- Right side panel of a cargo drone, from front wheel arch to middle seam. It sheds wind and rain, and carries no frame load.
- Datum: front axle on the ground; x aft, y outboard, z up.
- Roof edge: y 240, z 1007. Body side: y 420.
- Nose panel: tucks 2.8 mm in under the front edge, round an arc about x 26, z 270.
- Canopy, ahead of the upper front edge: ends at x 257 at the roof, and at x 252 at z 880.
- Next panel aft: starts at x 1038.5, fixed at x 1110.
- Hatch: 701 mm long from x 310, from z 760 up to the roof.
- Frame mounts, bonded inside at (x, z): (324, 440) and (350, 738) fixed; (880, 738) and (1005, 667) slide lengthwise.
- M4 screws at y 254: x 272.5, 297.5, 1024.5.
- Probe lead: 7 mm at (472, 508).
- Cargo and its cradle rise inboard of y 350.
- Sun: 40 K of warming. 40 a year.

At 40 a year a large, shallow shell calls for a cheap one-sided tool, so I vacuum-form it from 3 mm ASA, which stands up to sunlight, and trim it. The sheet stretches by about a fifth, which leaves the 2.5 mm wall on average, and less in the scoop's corners. All faces open toward the side, so it draws straight off the tool.

Heat sets the rear gap. From the fixed mounts near x 350 to the seam are about 685 mm; with the neighbour's 72 mm, the two grow 0.07 mm per kelvin. The panel ends at x 1035.5, which leaves 3 mm, enough for about 43 K.

The hatch opening cuts through the top edge and leaves two narrow pillars, 45 and 22 mm wide. The M4 screws hold their tops. The rear one can't slide there, so it bends by about 2.6 mm as the panel grows.

The lower edge turns in along a chamfer to y 365, which stiffens it and stays clear of the cargo. Rounded creases and a scoop about 30 mm deep, with a small opening, break up the flat side.

The model, in CadQuery:

```python
"""Flank right."""

import math
import cadquery as cq

SIDES = (-1, 1)
CLEAR = {3: 3.4, 4: 4.5, 5: 5.5, 6: 6.6, 8: 9, 10: 11, 12: 13, 16: 17.5}  # clearance holes, ISO 273


def tan(degrees):
    return math.tan(math.radians(degrees))


WALL, SEAM, SPLIT_SEAM = 2.5, 1.5, 3  # the side panels grow into the middle seam in the sun
SIDE_Y, BELT_Z = 420, 828
EAVE_Y, EAVE_Z, SHOULDER_BULGE = 282, 1005, 8
ROOF_Y = 240
ROOF_Z = 1007
BELT_R = 14
EAVE_R = 20
CREASE_R = 8
BROW_X = 262
SPLIT_X = 1037
HATCH_X, HATCH_L, HATCH_Z, HATCH_GAP = 310, 701, 760, 2.5
SKIRT_Y, SKIRT_W = 365, 95  # the chamfer round the arch: where it ends, and how wide it is
ARCH = ((270, 152), (444, 152), (705, 471), (1810, 533))  # the skirt's lower edge, as (x, z)
ARCH_R = (45, 70, 75)
SCOOP, SCOOP_DEPTH = ((306, 706), (688, 703), (612, 607), (231, 585)), 32
INTAKE = ((606, 678), (646, 678), (614, 640), (574, 636))
FLANK, FLANK_RAKE = ((270, SIDE_Y), (38, 297), (-160, 68)), 35  # plan of the nose's side at belt height
NOSE_END = 292
SPAT_Y = 465
FLARE_FOOT = (26, 270)
PROBE = (472, 508)
LEAD_HOLE = 7
ROOF_FALL = math.degrees(math.atan2(ROOF_Z - EAVE_Z, EAVE_Y - ROOF_Y))
ARCH_X = (285, SPLIT_X, 1760)
PILLAR_LUG = (44, 26, 254, 12.5)


def outline(points, radii):
    """A polygon with rounded corners: one radius for each."""
    return rounded(cq.Wire.makePolygon([cq.Vector(*p) for p in points], close=True), points, radii)


def rounded(wire, points, radii):
    for point, radius in zip(points, radii):
        if radius:
            corner = min(wire.Vertices(), key=lambda v: (v.Center() - cq.Vector(*point)).Length)
            wire = wire.fillet2D(radius, [corner])
    return wire


def facet(a, b, c, inset):
    """The plane through three points, facing out, moved in by the inset."""
    a, b, c = cq.Vector(*a), cq.Vector(*b), cq.Vector(*c)
    normal = (b - a).cross(c - a).normalized()
    normal = normal * math.copysign(1, normal.y)
    return cq.Plane(a - normal * inset, normal=normal)


def bevel(a, b, wide, deep, inset, y=SIDE_Y):
    """The facet that falls from the side, on the right of the line a to b, deep over wide."""
    way = (cq.Vector(*b) - cq.Vector(*a)).normalized()
    return facet((a[0], y, a[1]), (b[0], y, b[1]), (a[0] + way.y * wide, y - deep, a[1] - way.x * wide), inset)


def skirt(a, b, inset):
    """The chamfer that ends on the stretch a to b of the skirt's edge."""
    return bevel(a, b, SKIRT_W, SIDE_Y - SKIRT_Y, inset, SKIRT_Y)


def outside(*planes, rounding=0):
    """The room that lies outside all these facets."""
    room = cq.Workplane().box(3400, 400, 1800).translate((1000, 350, 600))
    for plane in planes:
        room = room.intersect(cq.Workplane(plane).rect(10000, 10000).extrude(10000))
    if rounding:

        def on(plane, edge):
            return all(abs(plane.toLocalCoords(p).z) < 1e-4 for p in (edge.startPoint(), edge.endPoint()))

        shared = [e for e in room.edges().vals() if sum(on(plane, e) for plane in planes) == 2]
        room = room.newObject(shared).fillet(rounding)
    return room


def soften(cutter, inset):
    """The room behind the side, less the cutter, with the crease round the cut concentric with those of the other insets."""
    room = cq.Workplane().box(1400, 600, 1400).translate((600, SIDE_Y - inset - 300, 500))
    crease = cq.selectors.BoxSelector((-99, 0, -199), (1299, 500, 1199))
    return room.cut(cutter).faces(">Y").edges(crease).fillet(CREASE_R - inset)


def body_section(inset):
    """The right half of the body's cross-section, in (y, z)."""
    eave, belt = (EAVE_Y, EAVE_Z), (SIDE_Y, BELT_Z)
    way = (cq.Vector(*belt) - cq.Vector(*eave)).normalized()
    bulge = (
        (EAVE_Y + SIDE_Y) / 2 - way.y * SHOULDER_BULGE,
        (EAVE_Z + BELT_Z) / 2 + way.x * SHOULDER_BULGE,
    )
    ridge = (-50, EAVE_Z + (ROOF_Z - EAVE_Z) * (EAVE_Y + 50) / (EAVE_Y - ROOF_Y))
    wire = (
        cq.Workplane()
        .moveTo(*belt)
        .threePointArc(bulge, eave)
        .lineTo(*ridge)
        .lineTo(-50, -50)
        .lineTo(SIDE_Y, -50)
        .close()
        .val()
    )
    wire = rounded(wire, (eave, belt), (EAVE_R, BELT_R))
    if inset:
        wire = wire.offset2D(-inset, "intersection")[0]
    return cq.Sketch().face(wire)


def hull(x0, x1, inset):
    return cq.Workplane("YZ", origin=(x0, 0, 0)).placeSketch(body_section(inset)).extrude(x1 - x0)


def arch_outline(r, x, z):
    return (
        cq.Workplane()
        .moveTo(x - r, 0)
        .lineTo(x + r, 0)
        .lineTo(x + r, z)
        .threePointArc((x, z + r), (x - r, z))
        .close()
        .val()
    )


def crease_x(z):
    return FLANK[0][0] + (z - BELT_Z) * tan(FLANK_RAKE)


def panel(body, edge, y0):
    """A formed panel: the skin of a body, trimmed to its outline as seen from the side, from y0 outward."""
    trim = cq.Workplane("XZ", origin=(0, y0, 0)).placeSketch(edge).extrude(-SPAT_Y - 10)
    return body(0).cut(body(WALL)).intersect(trim)


def drilled(piece, *bores):
    for d, point, way in bores:
        piece = piece.cut(cq.Workplane(cq.Plane(point, normal=way)).circle(d / 2).extrude(8, both=True))
    return piece


def scoop(inset):
    a, b, c, d = SCOOP
    return outside(
        bevel(d, a, b[0] - a[0], SCOOP_DEPTH * 1.2, inset),
        bevel(a, b, 22, SCOOP_DEPTH, inset),
        bevel(b, c, 22, SCOOP_DEPTH, inset),
        bevel(c, d, 38, SCOOP_DEPTH, inset),
        rounding=CREASE_R + inset,
    )


def flank_body(inset):
    """The side from the wheel arch to the middle seam."""
    sill = outside(skirt(*ARCH[:2], inset))
    arch = outside(skirt(*ARCH[1:3], inset), skirt(*ARCH[2:4], inset), rounding=120 + inset)
    body = hull(20, SPLIT_X + 60, inset)
    for cutter in (sill, arch, scoop(inset)):
        body = body.intersect(soften(cutter, inset))
    return body


def hatch_opening():
    x0, z0 = HATCH_X - HATCH_GAP, HATCH_Z - HATCH_GAP
    x1, z1 = x0 + HATCH_L + 2 * HATCH_GAP, z0 + 400
    return outline([(x0, z0), (x1, z0), (x1, z1), (x0, z1)], [7] * 4)


def arch_z(x):
    (x0, z0), (x1, z1) = ARCH[2:]
    return z0 + (z1 - z0) * (x - x0) / (x1 - x0)


def flank_outline():
    end, knee = SPLIT_X - SPLIT_SEAM / 2, (crease_x(500), 500)
    edge = [
        (knee[0], ARCH[0][1]),
        *ARCH[1:3],
        (end, arch_z(end)),
        (end, ROOF_Z + 5),
        (BROW_X, ROOF_Z + 5),
        (BROW_X, BELT_Z - 12),
        knee,
    ]
    return (
        cq.Sketch()
        .face(outline(edge, (0, *ARCH_R[:2], 0, 0, 0, 10, 0)))
        .face(arch_outline(NOSE_END + SEAM - FLARE_FOOT[0], *FLARE_FOOT), mode="s")
        .face(hatch_opening(), mode="s")
        .face(outline(INTAKE, [7] * 4), mode="s")
    )


def on_pillar(x):
    """A place on the outside of the skin, between the roof and the eave, and the way out of it."""
    y, fall = PILLAR_LUG[2], math.radians(ROOF_FALL)
    return (x, y, ROOF_Z - (y - ROOF_Y) * tan(ROOF_FALL)), (0, math.sin(fall), math.cos(fall))


PILLAR_SCREW_X = [x + t * PILLAR_LUG[3] for x in ARCH_X[:2] for t in SIDES]


def flank_holes():
    return (
        (LEAD_HOLE, (PROBE[0], SIDE_Y, PROBE[1]), (0, 1, 0)),
        *[(CLEAR[4], *on_pillar(x)) for x in PILLAR_SCREW_X if x < SPLIT_X],
    )


def make_flank_right():
    return drilled(panel(flank_body, flank_outline(), ROOF_Y + SEAM), *flank_holes())


result = make_flank_right()
```
